Three of these clamp the arm joints of each lamp, 6,000 a year, and their heads show in polished nickel. From the head's seat, an 18.5 mm spot face 2 mm deep, the bolt must fix itself against turning in an 8 mm hole 5.5 mm long in brass, cross a 22 mm wide room that it shares with a 4.6 mm cable, and leave through another 8 mm hole that ends at 44.6 mm. There it carries a 2 mm washer with a 6.45 mm square hole of 1 mm corner radius, which must slide but not turn, then springs of 9.2 mm bore up to 48.8 mm, a 1 mm shim, and a hub tapped M6 to 9.5 mm depth that pulls with 1,250 N, or 1,630 N at most.

At 6,000 a year this is a job for cold heading, in bolt steel 23MnB4. Thread and knurl are rolled, the square is milled, and the bolt is hardened.

A straight knurl, 5.5 mm long, is rolled on an 8.1 mm diameter, and its raised crests bite into the full length of the brass hole. The 18 mm head is 4 mm high with a 2 mm edge radius. The shank is 7.8 mm, so the cable has 7.1 mm beside it.

Four flats make a 6.2 mm square, 4.5 mm long, with 0.25 mm of play in the washer. The square ends at 47.4 mm, inside the springs and 1.4 mm short of the shim, so the hub can never bottom on it in place of the springs.

The M6 thread ends at 57.4 mm and engages the hub by 7.6 mm. On the thread's stress area of 20.1 mm², 1,630 N gives 1,630 / 20.1 = 81 MPa.

The model, in CadQuery:

```python
"""Pivot bolt."""

import cadquery as cq

M6_D, M6_PITCH = 6, 1
DISC_T = 25
BOLT_HOLE = 8
FACE_GAP = 0.6
HEAD_SEAT = 2
SPRING_SEAT = 4
STEP = DISC_T + FACE_GAP
BUTTON_D, BUTTON_H, BUTTON_R = 18, 4, 2  # the bolt's head
SHANK_D, KNURL_D, KNURL_L = 7.8, BOLT_HOLE + 0.08, 5.5  # rolling raises the knurl's crests 0.2 over this
SQUARE_AF, SQUARE_L, BOLT_THREAD_L, ROLLING_D = 6.2, 4.5, 10, 5.35  # the square keys the washer
WASHER_T = 2
GRIP = STEP + DISC_T - HEAD_SEAT - SPRING_SEAT
SHANK_L = GRIP + WASHER_T + 0.8  # ends inside the springs

head = cq.Workplane("XY").circle(BUTTON_D / 2).extrude(-BUTTON_H).edges("<Z").fillet(BUTTON_R)
knurl = cq.Workplane("XY").circle(KNURL_D / 2).extrude(KNURL_L)  # straight knurl, keys it in the fixed half

shank_end = cq.Workplane("XY", origin=(0, 0, SHANK_L))
around_square = shank_end.circle(BUTTON_D / 2).rect(SQUARE_AF, SQUARE_AF).extrude(-SQUARE_L)
shank = cq.Workplane("XY").circle(SHANK_D / 2).extrude(SHANK_L).cut(around_square)

rolling = shank_end.circle(ROLLING_D / 2).extrude(M6_PITCH)
thread = (
    cq.Workplane("XY", origin=(0, 0, SHANK_L + M6_PITCH))
    .circle(M6_D / 2)
    .extrude(BOLT_THREAD_L - M6_PITCH)
)

result = head.union(knurl).union(shank).union(rolling).union(thread)
```
